A sextant's telescope is carried at its middle by this piece, which joins the tube to an upright bracket. The tube has a shoulder 27.5 mm across; behind it, an M24 x 0.75 external thread runs from 1.5 to 5 mm. The bracket is 3 mm thick, with a 24.5 mm hole for the tube and two 3.4 mm holes, 17.5 mm above and below the axis. The axis is 32 mm above the frame. A downward knock of 50 N can hit the telescope's front end, 50 mm in front of the bracket. It is used in salt spray, and 300 telescopes are made a year.

The tube should screw in against its shoulder and then bolt to the bracket. A flat ring with two ears does that, cut from 4 mm brass plate, with its bore milled to core size and tapped M24 x 0.75.

At 4 mm thick it covers 2.5 mm of the tube's thread, and the last 1 mm of that thread stands free in the bracket's larger hole. The ring is 29 mm across, which leaves 2.5 mm of wall outside the thread.

The ears, 11 mm wide with round ends, are tapped M3; an M3 x 6 passes the bracket and enters 3 mm. The knock makes 50 x 50 = 2,500 N·mm, or 71 N at each of two screws 35 mm apart, and bends an ear to about 13 MPa. Fillets of 5 mm blend the ears into the ring. It is painted like the tube.

CAD program (CadQuery, mm):

```python
"""Collar."""

import cadquery as cq

COLLAR_THREAD = (24, 0.75)
COLLAR_T, COLLAR_D, EAR_AT, EAR_R = 4, 29, 17.5, 5.5


def ring_blank():
    """The telescope's ring with an ear above and below."""
    ring = cq.Workplane("XY").circle(COLLAR_D / 2).extrude(COLLAR_T)
    ears = cq.Workplane("XY").slot2D(2 * (EAR_AT + EAR_R), 2 * EAR_R, 90).extrude(COLLAR_T)
    return (
        ring.union(ears)
        .edges("|Z")
        .filter(lambda e: EAR_R < abs(e.Center().y) < COLLAR_D / 2)
        .fillet(5)
    )


EAR_HOLES = [(0, -EAR_AT), (0, EAR_AT)]

result = (
    ring_blank()
    .faces(">Z")
    .workplane(origin=(0, 0, 0))
    .hole(COLLAR_THREAD[0])
    .pushPoints(EAR_HOLES)
    .hole(3)
)
```
